A cross belt hangs between two side frames whose inner faces are 650 mm apart; one design must serve both, 80 a year. Datum is the middle of the belt, at the height of the roller axes. The rollers sit 1,050 mm to each side on 40 mm spindles, in flange bearings with two M14 bolts 130 mm apart, one above the other. Each roller must go in from the end, and the idler move 40 mm out and 10 mm in. The frame stands on two beams, 110 mm down and 400 mm each way, with one M10 bolt in each, 63 mm outside the inner face. The belt's top is 80 mm up. A guard plate stands on the frame, 15 to 19 mm outside the inner face. The drive's torque arm bolts on with M12 at 850 mm. Each bearing carries 1 kN down and 3 inwards; feed is wet.

A folded channel gives web, feet and guard ledge in one piece of 5 mm S235, 2,320 mm long. The web runs from 110 mm below the axes, where it stands on the beams, to 140 mm above, well over the belt. The lower flange is 80 mm wide for the foot bolts; the upper one is 40 mm and carries the guard.

The rollers overhang the feet by 650 mm. One kilonewton there bends the web alone to 12 MPa at the feet, and the belt's pull adds 2. At the bearings the pull counts for more: it acts 21.5 mm outside the web's middle, and 3,000 N x 21.5 mm bends the 175 mm of web left beside the slots to 88 MPa. S235 yields at 235.

The bearing bolts run in 15.5 mm slots that let the roller centre move from 1,040 to 1,090 mm. A 44 mm slot for the spindle runs out through each end, so a roller slides in complete with its bearings.

Both ends have the same holes, including the torque arm's. The piece can therefore be turned round for the opposite side, and one cutting file and one bending set-up serve both.

CAD program (CadQuery, mm):

```python
"""Conveyor side. x runs along the belt and y up, both from the brief's datum; z runs outward from the web's inner face, 325 mm from that datum."""

import cadquery as cq

RAIL_X = 400
ROLLER_X = 1050
SPINDLE_D = 40
SIDE_Y, SIDE_T, SIDE_L, SIDE_LOW, SIDE_TOP, FOOT_BOLT_Y = 325, 5, 2320, -110, 140, 388
BEARING_BOLT = 65
TORQUE_X = 850
LET_OUT = 10
TAKE_UP = 40
CLEAR = {3: 3.4, 5: 5.5, 6: 6.6, 8: 9, 10: 11, 12: 13.5, 14: 15.5, 16: 17.5, 20: 22}
SIDES = (1, -1)


def make_conveyor_side():
    bend = 2 * SIDE_T  # outer radius of the folds
    part = (
        cq.Workplane("YZ")
        .moveTo(SIDE_LOW, 80)
        .lineTo(SIDE_LOW, bend)
        .tangentArcPoint((bend, -bend))
        .lineTo(SIDE_TOP - bend, 0)
        .tangentArcPoint((bend, bend))
        .lineTo(SIDE_TOP, 40)
        .lineTo(SIDE_TOP - SIDE_T, 40)
        .lineTo(SIDE_TOP - SIDE_T, bend)
        .tangentArcPoint((-SIDE_T, -SIDE_T))
        .lineTo(SIDE_LOW + bend, SIDE_T)
        .tangentArcPoint((-SIDE_T, SIDE_T))
        .lineTo(SIDE_LOW + SIDE_T, 80)
        .close()
        .extrude(SIDE_L / 2, both=True)
    )
    part = (
        part.copyWorkplane(cq.Workplane("XY"))
        .pushPoints([(s * (ROLLER_X + (TAKE_UP - LET_OUT) / 2), v * BEARING_BOLT) for s in SIDES for v in SIDES])
        .slot2D(TAKE_UP + LET_OUT + CLEAR[14], CLEAR[14])
        .cutBlind(SIDE_T)
        .pushPoints([(s * (ROLLER_X + 100), 0) for s in SIDES])
        .slot2D(200 + 2 * LET_OUT + SPINDLE_D + 4, SPINDLE_D + 4)
        .cutBlind(SIDE_T)
        .pushPoints([(s * TORQUE_X, 0) for s in SIDES])
        .circle(CLEAR[12] / 2)
        .cutBlind(SIDE_T)
    )
    return (
        part.copyWorkplane(cq.Workplane("XZ", origin=(0, SIDE_LOW + SIDE_T, 0)))
        .pushPoints([(s * RAIL_X, FOOT_BOLT_Y - SIDE_Y) for s in SIDES])
        .circle(CLEAR[10] / 2)
        .cutBlind(SIDE_T)
    )


result = make_conveyor_side()
```
